A worn measuring suit carries each arm linkage on a block at the shoulder. This part joins that block to a clamp on the wearer's back. Datum: the clamp groove's axis, where it crosses the mid-plane of the back.

- The clamp groove is round, 12.7 mm across, and runs sideways. Yours is the stretch from 1 to 35 mm off the mid-plane; the other arm's starts on the far side.
- The block has a socket of 12.9 mm bore, 22 mm deep, open to the rear. Its axis is 112 mm to the side and level with the groove; its floor is 132.6 mm in front of the groove's axis.
- A vertical 2.5 mm pin crosses the socket 12 mm from its floor.
- Worst loads at the block: 20 N with 7.5 N m about a sideways axis, or with 10 N m about a fore-and-aft one.
- Used indoors, over clothing. 20 a year.

Both ends are round seats for 12.7 mm and they lie in one plane, square to each other. One tube with a single 90° bend joins them, with no weld and no fitting at the corner.

The sideways run is worse off: at the clamp's edge 10 N m and 20 N x 0.077 m make 11.5 N m of bending. With a 2 mm wall the section modulus is 157 mm³, so the stress is 74 MPa. 6061 yields at about 145 MPa even in the T4 temper, and I want T4 because it bends without cracking. The bend has a centre-line radius of 32 mm, 2.5 diameters, and leaves straight tube in both seats.

The sideways run is 111 mm from its end to the corner, which keeps it 1 mm off the mid-plane. The forward run is 132.6 mm and reaches the socket's floor. A 2.5 mm cross hole, drilled after bending 12 mm from that end, takes the pin. The tube is anodised black.

CAD program (OpenSCAD, mm):

```openscad
/* Yoke tube. Lies in y and z, its corner at the origin. */

$fn = 192;

SHOULDER_AT = [110, -4, 1500];
TUBE_D = 12.7;
YOKE_WALL = 2;
CROSS_PIN = 2.5;
SHEET_T = 3.04;
PLATE_T = 4.76;
PAD_X = 112;
BACK_Y = 126;  // the middle of the back plate
GUIDE = [40, 80, 13];
CHANNEL_DEEP = 3;
YOKE_BEND = 32;
YOKE_FLOOR = 20;
YOKE_PIN = 12;
BACK_FACE = BACK_Y + SHEET_T / 2;
SLIDE_FACE = BACK_FACE + GUIDE[2] - CHANNEL_DEEP + PLATE_T;
YOKE_Y = SLIDE_FACE + TUBE_D / 2;
EPS = 0.01;

YOKE_RUNS = [PAD_X - 1, YOKE_Y - SHOULDER_AT[1] - YOKE_FLOOR];  // from the corner to the spine, and to the shoulder block

// A round bar along the yoke's bent line, longer by over at both ends.
module bent_bar(d, over = 0) {
    translate([0, 0, YOKE_BEND - EPS])
        cylinder(d = d, h = YOKE_RUNS[0] - YOKE_BEND + EPS + over);

    translate([0, -YOKE_BEND, YOKE_BEND])
        rotate([90, 0, 90])
            rotate([0, 0, -90])
                rotate_extrude(angle = 90)
                    translate([YOKE_BEND, 0])
                        circle(d = d);

    translate([0, -YOKE_BEND + EPS, 0])
        rotate([90, 0, 0])
            cylinder(d = d, h = YOKE_RUNS[1] - YOKE_BEND + EPS + over);
}

difference() {
    bent_bar(TUBE_D);
    bent_bar(TUBE_D - 2 * YOKE_WALL, over = EPS);

    translate([-TUBE_D, YOKE_PIN - YOKE_RUNS[1], 0])
        rotate([0, 90, 0])
            cylinder(d = CROSS_PIN, h = 2 * TUBE_D);
}
```
